This is the backbone of a swinging track arm that lifts a robot's nose onto stairs: two per robot, 80 a year. Datum: the drive axle's axis, and the frame's outer face as z = 0.

- Axle: male spline, 29 teeth, module 0.8, 25°, engaged from z = −21 to 0.
- A free-running pulley inboard: two bearings of 40 mm bore from z = −25.5 to −9.5. Another pulley turns outboard from z = 1.5.
- Tip: an 8 mm bolt carries the small pulley. Its centre must shift between 254 and 263 mm to tension the belt.
- Belt: its tooth tips run 79.4 mm from the drive axis and 31.6 mm from the tip's. Wear strips 6 mm thick go beneath both runs, with 0.3 mm to spare, each on two M4 screws 67 and 201 mm from the root tangent point.

One arm may take the full 130 N·m. Mud, grit and knocks are daily life. Parts over 300 mm don't fit our deburring trough.

Torque enters through a small spline and leaves 260 mm away, so hub and web are one piece, milled from 7075 plate. The spline is broached. At 130 N·m its flanks see about 12 MPa if all teeth share.

The web is 8 mm thick, with 1.5 mm of air to each large pulley beside it. Five curved slots and two 32 mm holes lighten it and let mud out. At the largest slot two rims of about 21 × 8 mm carry the bending at under 10 MPa. So strength doesn't set the thickness. The M4 threads in the edges do, with 2 mm left on each side.

The edges follow the belt, 6.3 mm inside its teeth. The hub's 39.98 mm journal takes the bearings against a 43 mm shoulder. The tip has an 8.1 mm slot for tensioning. The frame is 312 mm long, 12 mm too much for the trough, so its edges are chamfered 0.4 mm on the mill: the web's outline, its round holes, the curved slots, the tip slot and the 43 mm shoulder's rim. The shoulder keeps a flat 1.1 mm wide for the bearing. The spline's teeth are only 0.6 mm wide at their crests, too narrow to lose 0.4 mm from each flank, so their ends are deburred by hand after broaching.

The part in CadQuery (millimetres):

```python
"""Flipper frame. The tip's axle is clamped in a slot, where it tensions the belt."""

from math import acos, asin, atan, cos, degrees, pi, radians, sin, tan
import cadquery as cq


def polar(r, angle):
    return r * cos(radians(angle)), r * sin(radians(angle))


SIDES = (-1, 1)  # left, right
LEAD_IN = 0.5
EDGE_BREAK = 0.4


class SPLINE:
    module = 0.8
    teeth = 29
    angle = 25
    shaft = (21.2, 24.8)
    hub = (21.7, 25.2)


class T10:  # DIN 7721
    pitch = 10
    tooth = 2.5
    cord = 0.9


class WHEEL:
    teeth = 52


class HUB:
    flange_at = 16


class FLIPPER:
    long = 260.6
    tip_teeth = 22
    web = 8
    hub_l = 25.5
    slacken = 6.5
    tighten = 2.5
    slots = [(103, 66), (130, 58), (157, 50), (183, 41), (208, 30)]
    slot = 10.5


class SKID:
    start = 42
    thick = 6
    screws = (25, 159)


def pitch_r(teeth):
    return teeth * T10.pitch / (2 * pi)


WHEEL_R, TIP_R = pitch_r(WHEEL.teeth) - T10.cord, pitch_r(FLIPPER.tip_teeth) - T10.cord
FLIPPER_TAPER = degrees(asin((WHEEL_R - TIP_R) / FLIPPER.long))
WEB_EDGE = WHEEL_R - T10.tooth - 0.3 - SKID.thick


def spline(root, tip):
    """Involute teeth, with a gap on the x axis."""
    r = SPLINE.module * SPLINE.teeth / 2
    angle = radians(SPLINE.angle)
    base = r * cos(angle)
    step = 360 / SPLINE.teeth

    def half(radius):
        roll = acos(base / radius)
        return degrees(pi / 2 / SPLINE.teeth + tan(angle) - angle - tan(roll) + roll)

    s = cq.Workplane("XY").moveTo(*polar(root, step / 2 - half(root)))
    for k in range(SPLINE.teeth):
        mid = (k + 0.5) * step
        s = (
            s.threePointArc(polar(r, mid - half(r)), polar(tip, mid - half(tip)))
            .threePointArc(polar(tip, mid), polar(tip, mid + half(tip)))
            .threePointArc(polar(r, mid + half(r)), polar(root, mid + half(root)))
            .lineTo(*polar(root, mid + step - half(root)))
        )
    return s.close()


IDLER_SHOULDER = 43

journal, shoulder = 40 - 0.02, HUB.flange_at - FLIPPER.hub_l

# The web: a taut band round two circles, cut off behind the skids
tip_r = WEB_EDGE - WHEEL_R + TIP_R
(x0, y0), (x1, y1) = polar(WEB_EDGE, 90 - FLIPPER_TAPER), polar(tip_r, 90 - FLIPPER_TAPER)
heel_x = x0 + SKID.start * cos(radians(FLIPPER_TAPER))
ends = (
    cq.Workplane("XY")
    .polyline([(2 * FLIPPER.long, WEB_EDGE), (heel_x, WEB_EDGE), (-26, 18),
               (-26, -18), (heel_x, -WEB_EDGE), (2 * FLIPPER.long, -WEB_EDGE)])
    .close()
    .extrude(-FLIPPER.web)
    .edges("|Z").edges("<X").fillet(16)
)
frame = (
    cq.Workplane("XY")
    .moveTo(x0, y0)
    .threePointArc((-WEB_EDGE, 0), (x0, -y0))
    .lineTo(FLIPPER.long + x1, -y1)
    .threePointArc((FLIPPER.long + tip_r, 0), (FLIPPER.long + x1, y1))
    .close()
    .extrude(-FLIPPER.web)
    .intersect(ends)
)

# Curved slots
bend = degrees(2 * atan(1 / 6))
for x, long in FLIPPER.slots:
    r = (long - FLIPPER.slot) / 2 / sin(radians(bend))
    outer, inner = r + FLIPPER.slot / 2, r - FLIPPER.slot / 2
    (uo, vo), (ui, vi) = polar(outer, bend), polar(inner, bend)
    centre = x + r
    frame = (
        frame.moveTo(centre - uo, -vo)
        .threePointArc((centre - outer, 0), (centre - uo, vo))
        .tangentArcPoint((centre - ui, vi), relative=False)
        .threePointArc((centre - inner, 0), (centre - ui, -vi))
        .tangentArcPoint((centre - uo, -vo), relative=False)
        .close()
        .cutBlind(-FLIPPER.web)
    )

# Round windows and the slot for the tip's axle
travel = FLIPPER.slacken + FLIPPER.tighten
frame = (
    frame.pushPoints([(48, -21), (48, 21)])
    .circle(32 / 2)
    .cutBlind(-FLIPPER.web)
    .pushPoints([(FLIPPER.long + (FLIPPER.tighten - FLIPPER.slacken) / 2, 0)])
    .slot2D(travel + 8.1, 8.1)
    .cutBlind(-FLIPPER.web)
    .faces("|Z").edges().chamfer(EDGE_BREAK)
)

# The hub
hub = (
    cq.Workplane("XZ")
    .polyline([
        (0, -FLIPPER.hub_l),
        (journal / 2 - LEAD_IN, -FLIPPER.hub_l),
        (journal / 2, -FLIPPER.hub_l + LEAD_IN),
        (journal / 2, shoulder),
        (IDLER_SHOULDER / 2 - EDGE_BREAK, shoulder),
        (IDLER_SHOULDER / 2, shoulder + EDGE_BREAK),
        (IDLER_SHOULDER / 2, 0),
        (0, 0),
    ])
    .close()
    .revolve(360, (0, 0), (0, 1))
)
frame = (
    frame.union(hub)
    .pushPoints([(0, 0)])
    .circle(SPLINE.hub[0] / 2)
    .cutBlind(-FLIPPER.hub_l)
    .faces("<Z").edges(cq.selectors.RadiusNthSelector(0)).chamfer(LEAD_IN)
)
# the ends of the teeth are deburred by hand
frame = frame.cut(spline(SPLINE.shaft[0] / 2, SPLINE.hub[1] / 2).extrude(-FLIPPER.hub_l))

# M4 threads for the skids, with their core holes two pitches deeper
screws = [(SKID.start + x, 0) for x in SKID.screws]
for side in SIDES:
    angle = side * (90 - FLIPPER_TAPER)
    edge = cq.Plane(
        origin=(*polar(WEB_EDGE, angle), -FLIPPER.web / 2),
        xDir=(*polar(1, -side * FLIPPER_TAPER), 0),
        normal=(*polar(1, angle), 0),
    )
    for d, depth in ((4, 7.5), (3.3, 7.5 + 2 * 0.7)):
        frame = frame.cut(cq.Workplane(edge).pushPoints(screws).circle(d / 2).extrude(-depth))

result = frame
```
